One shaft carries everything that turns in a 1 kW servo motor. Positions are in mm behind the mounting face.

- Output: 19 h6 from -35; 6 × 6 × 22 key, 3.5 deep in the shaft; M5 end thread. A lip seal runs at -3 to 2.
- Front bearing: 20 bore, 5 to 17.
- Rotor: two steel packs with a ring at each end, 22.00 bore, 25 to 94 in all. The packs span 28 to 91 and have a tongue 3.95 wide and 1.1 high, in line with the output key. They are pushed on from the rear.
- Rear bearing: 15 bore, 106 to 117, located both ways; then a 0.5 shim and a 1 mm circlip.
- Encoder hub: 8.00 bore, standing on a 0.5 shim against a shoulder at 119.6. Its end pocket, 7.8 across and from 124.4 to 126.4, has a flat 2.73 from the axis and in line with the output key. It takes a tip whose own flat clears that one, and an M3 screw pulls the hub down.

Loads: 9.55 N m peak, 392 N radial at -17.5, 168 N axial either way, 4,500 rpm. 20,000 a year.

Every seat must run true to the others, so the shaft is turned from C45 bar, milled, and ground on journals and seats. The seal's track is hardened against wear. Plain 90° chamfers, 0.6 and 0.3 mm wide, would give the grinder no centres, so each tapped hole has a 60° centre at its mouth, 8 mm across at the M5 and 4.8 mm at the M3, which leaves 0.3 mm to the tip's flat. Behind the centres, 7.4 mm of M5 thread and 6.4 mm of M3 remain.

Diameters fall both ways from a 25 mm collar between 17 and 25. The front bearing stops against one side and the rotor's first ring against the other, and each piece slides on from its own end.

Journals are 20.01 and 15.01 mm, both light presses. The rotor seat is 22.04, so the packs go on warm and sit 0.04 tight. A 19 mm neck gives the rear bearing a 2 mm shoulder; a 14.3 mm groove takes the circlip.

The rotor's keyway is 4 mm wide and 1.3 deep. Its floor lies 9.7 mm from the axis, above the neck's 9.5, so it runs out open to the rear and the tongues slide straight in.

The radial load bends the shaft with 392 × 0.0285 = 11.2 N m at the front bearing, or 14 MPa. The encoder's stub is 7.98 mm, and its 7 mm tip has a flat 2.7 from the axis that fixes the hub's angle. No tool leaves a sharp corner where the stub meets its shoulder, and a radius of 0.2 mm there would hold the shim, whose 8 mm bore has no chamfer, off the shoulder. A relief groove 0.2 mm deep, from 119.6 to 119.9, takes that radius in. It is only 0.3 mm wide, so the 0.5 mm shim can't drop into it and stays centred on the stub.

The part in CadQuery (millimetres):

```python
"""Shaft."""

import math
import cadquery as cq

LEAD = 0.5  # lead-in chamfer
PITCH = {2.5: 0.45, 3: 0.5, 4: 0.7, 5: 0.8}
WAVE_AT = 3
WAVE_H = 2
FRONT_BEARING = (20, 42, 12, 27)  # 6004: bore, outside, width, inner ring's rim
FRONT_BEARING_AT = WAVE_AT + WAVE_H
STACK_AT = 28
STACK = 63
CORE_BORE = 22
CORE_FIT = 0.04
CORE_KEYWAY_W = 4
CORE_KEYWAY_DEEP = 1.3
BALANCE_T = 3
SHAFT_D, SHAFT_OUT = 19, 35  # h6
KEY_W = 6
KEY_L = 22
KEY_FROM = 0.5
KEYWAY_W, KEYWAY_DEEP = KEY_W - 0.03, 3.5  # P9
END_THREAD, END_THREAD_L, END_CENTRE_D = 5, 10, 8  # the shaft is ground between the centres at its two threads
JOURNAL_AT, JOURNAL_FIT = 3.5, 0.01  # k5
COLLAR_D, NECK_D = 25, 19
REAR_BEARING = (15, 35, 11, 21.4)  # 6202
REAR_BEARING_AT = 106
SHAFT_CLIP_GROOVE, SHAFT_CLIP_T = 14.3, 1  # DIN 471
SHAFT_CLIP_GROOVE_W = 1.1
BEARING_SHIM = (15, 21, 0.5)  # DIN 988, chosen so that the circlip has no end play
SHAFT_CLIP_AT = REAR_BEARING_AT + REAR_BEARING[2] + BEARING_SHIM[2]
STUB_D, STUB_AT, STUB_L = 8, 119.6, 6.5
STUB_TIP_D, STUB_TIP_L, STUB_FLAT = 7, 2, 2.7  # the flat lies in line with both keyways and clocks the encoder's hub
STUB_THREAD, STUB_THREAD_L, STUB_CENTRE_D = 3, 8, 4.8
STUB_RELIEF_W, STUB_RELIEF_DEEP = 0.3, 0.2  # narrower than the hub's shim, which stays centred on the stub
HUB_PLAY = 0.02


def slope(angle, height):
    return height * math.tan(math.radians(angle))


def turned(*points):
    """A solid of revolution about Z; the points of its closed outline are (radius, z)."""
    return cq.Workplane("XZ").polyline(points).close().revolve(360, (0, 0, 0), (0, 1, 0))


def tapped(d, depth, centre_d, run_out=3):
    """Room of a tapped hole that enters at z = 0 and runs to -z, with a 60 degree centre at its mouth and its drill's run-out and point."""
    r, core, end = d / 2, (d - PITCH[d]) / 2, depth + run_out * PITCH[d]
    mouth = [(0, 0), (centre_d / 2, 0), (r, -slope(60, centre_d / 2 - r)), (r, -depth)]
    return turned(*mouth, (core, -depth), (core, -end), (0, -end - slope(20, core)))


def shaft_profile():
    """Radius and distance behind the mounting face, from the output end to the encoder's stub."""
    out, front, rear = SHAFT_D / 2, (FRONT_BEARING[0] + JOURNAL_FIT) / 2, (REAR_BEARING[0] + JOURNAL_FIT) / 2
    collar, core, neck, stub = COLLAR_D / 2, (CORE_BORE + CORE_FIT) / 2, NECK_D / 2, (STUB_D - HUB_PLAY) / 2
    shoulder, core_from, core_to = FRONT_BEARING_AT + FRONT_BEARING[2], STACK_AT - BALANCE_T, STACK_AT + STACK + BALANCE_T + 1
    clip, end, tip = SHAFT_CLIP_AT + SHAFT_CLIP_T, STUB_AT + STUB_L, STUB_TIP_D / 2
    return [(out - LEAD, -SHAFT_OUT), (out, LEAD - SHAFT_OUT), (out, JOURNAL_AT - 1), (front, JOURNAL_AT), (front, shoulder), (collar - LEAD, shoulder), (collar, shoulder + LEAD),
            (collar, core_from), (core, core_from), (core, core_to - 1), (core - LEAD, core_to), (neck, core_to), (neck, REAR_BEARING_AT), (rear, REAR_BEARING_AT),
            (rear, clip - SHAFT_CLIP_GROOVE_W), (SHAFT_CLIP_GROOVE / 2, clip - SHAFT_CLIP_GROOVE_W), (SHAFT_CLIP_GROOVE / 2, clip), (rear, clip),
            (rear, STUB_AT - 0.3), (rear - 0.3, STUB_AT), (stub - STUB_RELIEF_DEEP, STUB_AT), (stub - STUB_RELIEF_DEEP, STUB_AT + STUB_RELIEF_W), (stub, STUB_AT + STUB_RELIEF_W), (stub, end - STUB_TIP_L - LEAD), (tip, end - STUB_TIP_L), (tip, end - 0.3), (tip - 0.3, end)]


shaft = turned((0, -SHAFT_OUT), *shaft_profile(), (0, STUB_AT + STUB_L))

# DIN 6885 keyway, open at the end
keyway = (
    cq.Workplane("XZ", origin=(0, SHAFT_D / 2 - KEYWAY_DEEP, -SHAFT_OUT))
    .slot2D(2 * (KEY_FROM + KEY_L) + KEYWAY_W, KEYWAY_W, 90)
    .extrude(-KEYWAY_DEEP)
)

# the rotor packs' keyway, open to the rear
core_keyway = (
    cq.Workplane("XZ", origin=(0, CORE_BORE / 2 - CORE_KEYWAY_DEEP, (STACK_AT + REAR_BEARING_AT) / 2))
    .slot2D(REAR_BEARING_AT - STACK_AT + CORE_KEYWAY_W, CORE_KEYWAY_W, 90)
    .extrude(-2 * CORE_KEYWAY_DEEP)
)

flat = (
    cq.Workplane("XY", origin=(0, STUB_FLAT, STUB_AT + STUB_L - STUB_TIP_L))
    .box(STUB_D, STUB_D, STUB_TIP_L, centered=(True, False, False))
)

end_thread = (
    tapped(END_THREAD, END_THREAD_L, END_CENTRE_D)
    .rotate((0, 0, 0), (1, 0, 0), 180)
    .translate((0, 0, -SHAFT_OUT))
)
stub_thread = tapped(STUB_THREAD, STUB_THREAD_L, STUB_CENTRE_D).translate((0, 0, STUB_AT + STUB_L))

result = shaft.cut(keyway).cut(core_keyway).cut(flat).cut(end_thread).cut(stub_thread)
```
